- Lower shell of a walking robot's body. It holds six leg servos and takes a battery from below.
- Datum: body centre, y to the rear, z = 0 at the servos' mid-height. Millimetres.
- Servo cases, 40 × 20 and 38 high, point inward from vertical axes at (±50, ±102), set diagonally, and (±80, 0). M2 threads in each underside lie 20 and 27 inboard of the axis, 7.5 to either side. Legs turn there: keep 12.5 round each axis free.
- A flat lid lies at z = 19, held by M3 screws at (±44, ±65) and by M2 screws into the servos' tops.
- The battery unit, 71 × 139, passes up through the floor. Its cover takes M3 screws at (±42.5, ±46).
- The rear carries a rocker switch (cut-out 19.2 × 13) and an M8 charge socket.
- Load: 14 N at a foot, 164 from its servo's axis.
- Dry rooms; 600 a year.

One foot puts 14 × 0.164 = 2.3 N m on its servo. Held at both faces, 38 mm apart, that is 60 N a face, which a screwed 2 mm floor takes. I cut and fold the tub from one aluminium sheet and powder-coat it.

The floor sends a 22 mm wide arm to each middle servo and is cut back 12.5 mm round the corner axes. Its 73 × 141 mm opening leaves 1 mm round the battery unit.

Walls stand only between the servos. They stop at z = 17.5, but their lips fold inward at z = 19, level with the servo tops, so the lid rests on both. The side lips and the floor have 4.2 mm holes for M3 clinch nuts, because 2 mm sheet is thin for an M3 thread. The lips' holes lie close to bends and are drilled after folding. Reliefs at the lips' ends keep those bends from tearing the walls. The side and front walls also have slots.

The part in CadQuery (millimetres):

```python
"""Tub."""

import cadquery as cq

THICK = 2
CORNER = 1.5  # radius of free corners
M2_CLEAR = 2.4
CLINCH_HOLE = 4.2  # self-clinching nut M3
CORNER_X, CORNER_Y, MIDDLE_X = 50, 102, 80  # swing axes
STATIONS = {"front left": (CORNER_X, -CORNER_Y, -45), "middle left": (MIDDLE_X, 0, 0), "rear left": (CORNER_X, CORNER_Y, 45),
            "rear right": (-CORNER_X, CORNER_Y, 135), "middle right": (-MIDDLE_X, 0, 180), "front right": (-CORNER_X, -CORNER_Y, 225)}
SERVO_H = 38
CASE_NEAR = 20
CASE_FAR = 27
CASE_Y = 7.5
CASE_HOLES = [(-x, side * CASE_Y) for x in (CASE_FAR, CASE_NEAR) for side in (1, -1)]
HORN_ROOM = 12.5  # plates that hold a servo end this far from its axis
ARM_HALF = 11
BODY_SIDE, BODY_END, BODY_HALF = 53, 104, SERVO_H / 2 + THICK
SIDE_WALL, END_WALL_HALF, WALL_TOP = (13.5, 84), 33, 17.5
LIP_SPAN, END_LIP_W, LIP_L = (33, 72), 40, 14.5  # lips that the walls turn in under the lid
LIP_SCREWS = [(x, y) for x in (44, -44) for y in (65, -65)]
WALL_SLOT_W, WALL_SLOT_Z, SIDE_SLOTS, FRONT_SLOT_X = 3.5, (-15, 11), (33.5, 49, 64.5), 10.5
WINDOW_R = 4
SWITCH_X, JACK_X, PANEL_Z = -9, 13, -5  # in the rear wall
SWITCH_CUT = (19.2, 13)
JACK_D = 8
BAY_W = 73
BAY_L = 141
COVER_SCREWS = [(x, y) for x in (42.5, -42.5) for y in (46, -46)]


def fold(width, length, t):
    """A bend that rises from the origin, x leading outwards, and the flange that follows it, its free corners rounded."""
    return (
        cq.Workplane("XZ")
        .moveTo(0, 0)
        .tangentArcPoint((2 * t, 2 * t), relative=False)
        .lineTo(2 * t, 2 * t + length)
        .lineTo(t, 2 * t + length)
        .lineTo(t, 2 * t)
        .tangentArcPoint((0, t), relative=False)
        .close()
        .extrude(width / 2, both=True)
        .edges("|X and >Z")
        .fillet(CORNER)
    ) if False else (
        cq.Workplane("XZ")
        .moveTo(0, 0)
        .threePointArc((2 * t * 0.5**0.5, 2 * t * (1 - 0.5**0.5)), (2 * t, 2 * t))
        .lineTo(2 * t, 2 * t + length)
        .lineTo(t, 2 * t + length)
        .lineTo(t, 2 * t)
        .threePointArc((t * 0.5**0.5, t * (2 - 0.5**0.5)), (0, t))
        .close()
        .extrude(width / 2, both=True)
        .edges("|X and >Z")
        .fillet(CORNER)
    )


def lipped_wall(edge, wall_y, wall_w, lip_y, lip_w):
    """A wall bent up from the floor at x = edge, with a relieved lip turned in at its top."""
    root = (edge + THICK, lip_y, foot + lip_at)
    wall = fold(wall_w, wall_h, THICK).translate((edge, wall_y, -BODY_HALF))
    notch = cq.Workplane("XY", origin=root).box(THICK, lip_w + 2 * THICK, 3 * THICK, centered=(False, True, False))
    notch_ends = (
        cq.Workplane("YZ", origin=root)
        .pushPoints([(side * (lip_w + THICK) / 2, 0) for side in (1, -1)])
        .circle(THICK / 2)
        .extrude(THICK)
    )
    lip = (
        fold(lip_w, lip_l, THICK)
        .rotate((0, 0, 0), (0, 1, 0), -90)
        .translate((edge + 2 * THICK, lip_y, foot + lip_at))
    )
    return wall.cut(notch).cut(notch_ends).union(lip)


def spots(leg, points):
    """Points of a leg's station, as seen from above."""
    x, y, heading = STATIONS[leg]
    frame = cq.Location(cq.Vector(x, y, 0), cq.Vector(0, 0, 1), heading)
    return [(frame * cq.Location(cq.Vector(*p, 0))).toTuple()[0][:2] for p in points]


half_x, half_y, foot = BODY_SIDE - 2 * THICK, BODY_END - 2 * THICK, 2 * THICK - BODY_HALF
wall_h, lip_at, lip_l = WALL_TOP - foot, SERVO_H / 2 - 2 * THICK - foot, LIP_L - 2 * THICK
wall_y, wall_w = sum(SIDE_WALL) / 2, SIDE_WALL[1] - SIDE_WALL[0]
lip_y, lip_w = sum(LIP_SPAN) / 2, LIP_SPAN[1] - LIP_SPAN[0]
slot_l, slot_z = WALL_SLOT_Z[1] - WALL_SLOT_Z[0], sum(WALL_SLOT_Z) / 2

# Floor: an arm for each middle servo, and corners that clear the other four horns.
floor = cq.Workplane("XY", origin=(0, 0, -BODY_HALF))
arms = floor.rect(2 * (MIDDLE_X - HORN_ROOM), 2 * ARM_HALF).extrude(THICK).edges("|Z").fillet(CORNER)
horns = floor.rarray(2 * CORNER_X, 2 * CORNER_Y, 2, 2).circle(HORN_ROOM).extrude(THICK)
case_holes = (
    floor.pushPoints([p for leg in STATIONS for p in spots(leg, CASE_HOLES)])
    .circle(M2_CLEAR / 2)
    .extrude(THICK)
)
bay = floor.rect(BAY_W, BAY_L).extrude(THICK).edges("|Z").fillet(WINDOW_R)  # the battery's bay
cover_holes = floor.pushPoints(COVER_SCREWS).circle(CLINCH_HOLE / 2).extrude(THICK)
tub = (
    floor.rect(2 * half_x, 2 * half_y)
    .extrude(THICK)
    .union(arms)
    .cut(horns)
    .cut(case_holes)
    .cut(bay)
    .cut(cover_holes)
)

# Side walls
side_slots = (
    cq.Workplane("YZ", origin=(half_x, 0, 0))
    .pushPoints([(y, slot_z) for y in SIDE_SLOTS])
    .slot2D(slot_l, WALL_SLOT_W, 90)
    .extrude(2 * THICK)
)
lip_hole = (
    cq.Workplane("XY", origin=(0, 0, foot + lip_at))
    .pushPoints(LIP_SCREWS[:1])
    .circle(CLINCH_HOLE / 2)
    .extrude(2 * THICK)
)
side_wall = lipped_wall(half_x, wall_y, wall_w, lip_y, lip_w).cut(side_slots).cut(lip_hole)
for wall in (side_wall, side_wall.mirror("XZ")):
    tub = tub.union(wall).union(wall.mirror("YZ"))

# End walls
end_wall = lipped_wall(half_y, 0, 2 * END_WALL_HALF, 0, END_LIP_W)
front_slots = (
    cq.Workplane("XZ", origin=(0, -half_y, 0))
    .pushPoints([(x, slot_z) for x in (FRONT_SLOT_X, -FRONT_SLOT_X)])
    .slot2D(slot_l, WALL_SLOT_W, 90)
    .extrude(2 * THICK)
)
tub = tub.union(end_wall.rotate((0, 0, 0), (0, 0, 1), -90).cut(front_slots))

# main switch and charge socket
panel = cq.Workplane("XZ", origin=(0, BODY_END, 0))
switch = panel.center(SWITCH_X, PANEL_Z).rect(*SWITCH_CUT).extrude(2 * THICK)
jack = panel.center(JACK_X, PANEL_Z).circle((JACK_D + 0.2) / 2).extrude(2 * THICK)
tub = tub.union(end_wall.rotate((0, 0, 0), (0, 0, 1), 90).cut(switch).cut(jack))

result = tub
```
